The foam spine of a toy quadcopter needs a smooth, coloured skin that adds little weight.

- Datum: middle of the foam's underside, nose at -y, z up.
- Spine sections are near-elliptical arches that start at z = 17. Half width and crown by y: -125: 21, 36; -105: 24, 38; -84: 31, 43; -58: 42, 52; -34: 52, 59; -5: 53, 61; 30: 46, 61; 66: 36, 58; 96: 26, 53; 126: 20, 47; 160: 17, 40.
- Guard rings join the flanks between y = -50 and 50, with tops at z = 32; the skin must stay above them there.
- A 5 mm lamp points up through the skin at y = -108.
- It sees knocks and sunlight but carries no load. Aim for under 15 g.
- 50,000 a year.

The spine sets the surface, leaving the wall and the edge to choose. A moulded ABS shell 1 mm thick would weigh about 1.8 times as much as PETG sheet of 0.6 mm, which draws down to about 0.47 mm. So I vacuum form it over a raised tool; the arch has no undercut. The inside follows the foam with 0.1 mm for glue.

The skin runs from y = -123 to 132. At the nose, where the flanks are free, its edge drops to z = 18, just above the start of the arch. It then sweeps up to between 33 and 36 mm to pass over the ring tops, and rises again at the tail. The corners of this line are rounded so that a router can trim it in one run, all but the last: at y = 132, z = 39 the model leaves a sharp corner on each side, which can scratch a hand and is the first to lift. Round both by 6 mm, as at the nose, before the router is programmed. A 5.5 mm hole clears the lamp by 0.25 mm all round.

The model, in FreeCAD:

```python
"""Canopy."""

import math

import FreeCAD as App
import Part
from FreeCAD import Vector

HULL_WAIST = 17
FOAM_DRAFT = 1
FUSELAGE = [  # y, half width, crown
    (-209, 17, 30), (-190, 18, 31), (-160, 19, 33), (-125, 21, 36), (-105, 24, 38), (-84, 31, 43), (-58, 42, 52), (-34, 52, 59),
    (-5, 53, 61), (30, 46, 61), (66, 36, 58), (96, 26, 53), (126, 20, 47), (160, 17, 40), (200, 15, 30)]
FUSELAGE_FULLNESS = 2.1  # of the arch above the waist; 2 is an ellipse
ARCH_WIDTH = 200
LAMP_Y = -108
LAMP_SEAT = 33.5
CANOPY_GLUE, CANOPY_WALL = 0.1, 0.47
CANOPY_EDGE = [(-123, 70), (-123, 18), (-84, 18), (-50, 33.5), (30, 36), (112, 34), (132, 39), (132, 70)]  # y, z
CANOPY_EDGE_ROUNDS = [6, 70, 30, 200, 20]
LAMP_HOLE = 5.5


def slope(degrees):
    return math.tan(math.radians(degrees))


def even(rows, count=36):
    """Rows at even steps along their first value, on curves that pass through the given ones and never overshoot them."""
    rates = [[(v - u) / (b[0] - a[0]) for u, v in zip(a, b)] for a, b in zip(rows, rows[1:])]
    slopes = [rates[0], *([2 * p * q / (p + q) if p * q > 0 else 0 for p, q in zip(a, b)] for a, b in zip(rates, rates[1:])), rates[-1]]
    out = []
    for i in range(count):
        y = rows[0][0] + (rows[-1][0] - rows[0][0]) * i / (count - 1)
        k = min(sum(row[0] <= y for row in rows), len(rows) - 1) - 1
        h = rows[k + 1][0] - rows[k][0]
        t = (y - rows[k][0]) / h
        out.append([(1 + 2 * t) * (1 - t) ** 2 * a + t * (1 - t) ** 2 * h * p + t * t * (3 - 2 * t) * b + t * t * (t - 1) * h * q
                    for a, b, p, q in zip(rows[k], rows[k + 1], slopes[k], slopes[k + 1])])
    return out


def spline(points, ways):
    """A cubic spline through points at parameters 0, 1, 2..., with the given derivatives at its ends."""
    last = len(points) - 1
    poles = [points[0], points[0] + ways[0] * (1 / 3), *points[1:-1], points[-1] - ways[1] * (1 / 3), points[-1]]
    for _ in range(60):  # settles far below a nanometre
        for k in range(1, last):
            before = 1 / 4 if k == 1 else 1 / 6
            after = 1 / 4 if k == last - 1 else 1 / 6
            poles[k + 1] = (points[k] - poles[k] * before - poles[k + 2] * after) * (1 / (1 - before - after))
    curve = Part.BSplineCurve()
    curve.buildFromPolesMultsKnots(poles, [4] + [1] * (last - 1) + [4], [float(k) for k in range(last + 1)], False, 3)
    return curve.toShape()


def fuselage_section(y, half, crown, keel):
    """A superelliptic arch from waist to waist, on drafted flanks that run down to the keel."""
    high = crown - HULL_WAIST
    lean = slope(FOAM_DRAFT) * high
    turns = [k * math.pi / 400 for k in range(401)]
    rise = [abs(math.sin(t)) ** (2 / FUSELAGE_FULLNESS) if 0 < k < 400 else 0 for k, t in enumerate(turns)]
    fine = [Vector((half - lean * r) * math.copysign(abs(math.cos(t)) ** (2 / FUSELAGE_FULLNESS), math.cos(t)), y, HULL_WAIST + high * r) for t, r in zip(turns, rise)]
    run = [0]
    for a, b in zip(fine, fine[1:]):
        run.append(run[-1] + (b - a).Length)
    points = [fine[0]]
    for k in range(1, 12):
        s = run[-1] * k / 12
        i = sum(r <= s for r in run) - 1
        points.append(fine[i] + (fine[i + 1] - fine[i]) * ((s - run[i]) / (run[i + 1] - run[i])))
    points.append(fine[-1])
    ways = [Vector(-lean, 0, way * high).normalize() * (run[-1] / 12) for way in (1, -1)]
    foot = half + slope(FOAM_DRAFT) * (HULL_WAIST - keel)
    corners = [fine[-1], Vector(-foot, y, keel), Vector(foot, y, keel), fine[0]]
    return Part.Wire([spline(points, ways), *(Part.makeLine(a, b) for a, b in zip(corners, corners[1:]))])


def fuselage(grow=0.0):
    """The hull's spine; grown, it is a face of the canopy."""
    sections = [fuselage_section(y, half + grow, crown + grow, -2) for y, half, crown in even(FUSELAGE)]
    return Part.makeLoft(sections, True, False, False, 8)


def side_outline(corners, rounds=()):
    """An outline in y and z; rounds: (corner, radius)."""
    radii = dict(rounds)
    spots = [Vector(0, y, z) for y, z in corners]
    edges = []
    ends = []  # where the outline enters and leaves each corner
    for i, corner in enumerate(corners):
        spot = spots[i]
        if corner not in radii:
            ends.append((spot, spot, None))
            continue
        radius = radii[corner]
        back = (spots[i - 1] - spot).normalize()
        ahead = (spots[(i + 1) % len(spots)] - spot).normalize()
        half = back.getAngle(ahead) / 2
        reach = radius / math.tan(half)
        middle = spot + (back + ahead).normalize() * (radius / math.sin(half) - radius)
        ends.append((spot + back * reach, spot + ahead * reach, middle))
    for i, (start, end, middle) in enumerate(ends):
        if middle is not None:
            edges.append(Part.Arc(start, middle, end).toShape())
        edges.append(Part.makeLine(end, ends[(i + 1) % len(ends)][0]))
    return Part.Face(Part.Wire(edges))


def across(outline):
    """A side outline drawn right through the fuselage."""
    return outline.translated(Vector(-ARCH_WIDTH / 2, 0, 0)).extrude(Vector(ARCH_WIDTH, 0, 0))


def canopy_edge():
    return side_outline(CANOPY_EDGE, zip(CANOPY_EDGE[1:], CANOPY_EDGE_ROUNDS))


def make_canopy():
    canopy = fuselage(CANOPY_GLUE + CANOPY_WALL)
    canopy = canopy.common(across(canopy_edge()))
    canopy = canopy.cut(fuselage(CANOPY_GLUE))
    return canopy.cut(Part.makeCylinder(LAMP_HOLE / 2, 20, Vector(0, LAMP_Y, LAMP_SEAT - 10)))


result = make_canopy()
Part.show(result)
```
